Two 68 mm conduits rise beside a robot's swinging lower arm. They have to be held well out to the side, so that they clear the shoulder as the arm swings.

The arm offers a flat pad 118 mm wide with two M8 threads, 75 mm apart on a line across the arm. Take the thread nearer the conduits as zero. The pad ends 23 mm from it. The middle of the conduit clamp is to be 530 mm out on the same line. The clamp stands parallel to the pad, on the bracket's face away from it.

The clamp is already designed: 40 mm wide along that line and 228 mm long across it, with two M8 screws 206 mm apart that enter the bracket by about 8 mm. Some 6 kg of conduit hangs there; allow 200 N in any direction for whipping. Paint and solvent get everywhere. We build 200 robots a year, with one bracket each.

A flat T does this without a bend or a weld: a 50 mm wide stem, 639 mm long overall, with a 40 × 228 mm head that matches the clamp's footprint.

The thickness follows from the pull square to the plate. At the nearer screw hole 41 mm of width is left, so 15 mm of thickness gives a section modulus of 1,540 mm³. 200 N × 530 mm then makes 69 MPa, and the end moves about 4 mm. Hoses don't mind that.

The same 15 mm gives the clamp's M8 screws more thread than the 8 mm they use, so no nuts are needed behind the head. The stem has two plain 9 mm holes for the arm's threads. Its corners with the head are rounded to 8 mm.

Stainless 304 needs no paint that solvent could lift. The outline is laser-cut, the holes are drilled and tapped, and the piece is passivated.

The part in FreeCAD (millimetres):

```python
"""Hose bracket."""

import FreeCAD as App
import Part
from FreeCAD import Vector

M8_CLEAR = 9
BRACKET_SCREWS = [(-240, 400), (-315, 400)]
BIG_CONDUIT = 68
CLAMP_T = 40
CLAMP_END = 22
BRACKET_CLAMP = (116, BIG_CONDUIT)
BRACKET_END, BRACKET_W, BRACKET_T = (290, 400), 50, 15


def prism(corners, z, height):
    """Extrudes the outline through corners (x, y, radius) up from z."""
    points = [Vector(x, y, z) for x, y, _ in corners]
    solid = Part.Face(Part.makePolygon(points + points[:1])).extrude(Vector(0, 0, height))
    for x, y, radius in corners:
        middle = Vector(x, y, z + height / 2)
        edges = [e for e in solid.Edges if e.CenterOfMass.distanceToPoint(middle) < 0.01]
        solid = solid.makeFillet(radius, edges)
    return solid


def holes(points, diameter):
    """Plain holes through the bracket."""
    return [Part.makeCylinder(diameter / 2, BRACKET_T, Vector(x, y, -BRACKET_T)) for x, y in points]


def clamp_screws(pitch, second):
    return [(-(pitch + BIG_CONDUIT + CLAMP_END) / 2, 0), ((pitch + second + CLAMP_END) / 2, 0)]


def make_hose_bracket():
    """Reaches out from the arm's back over the shoulder.

    The arm's thread nearer the conduits is at x = -240, y = 400, and x runs toward the conduits.
    The face at z = 0 lies on the pad; the clamp stands on the one at z = -15."""
    (y, z), half = BRACKET_END, BRACKET_W / 2
    reach = (BRACKET_CLAMP[0] + BIG_CONDUIT) / 2 + CLAMP_END
    side = [(BRACKET_SCREWS[1][0] - 14, half, 4), (y - CLAMP_T / 2, half, 8), (y - CLAMP_T / 2, reach, 3), (y + CLAMP_T / 2, reach, 3)]
    piece = prism([(a, z - b, r) for a, b, r in side] + [(a, z + b, r) for a, b, r in side[::-1]], -BRACKET_T, BRACKET_T)
    tools = holes(BRACKET_SCREWS, M8_CLEAR)
    tools += holes([(y, z + dz) for dz, _ in clamp_screws(*BRACKET_CLAMP)], 8)
    return piece.cut(tools)


result = make_hose_bracket()
Part.show(result)
```
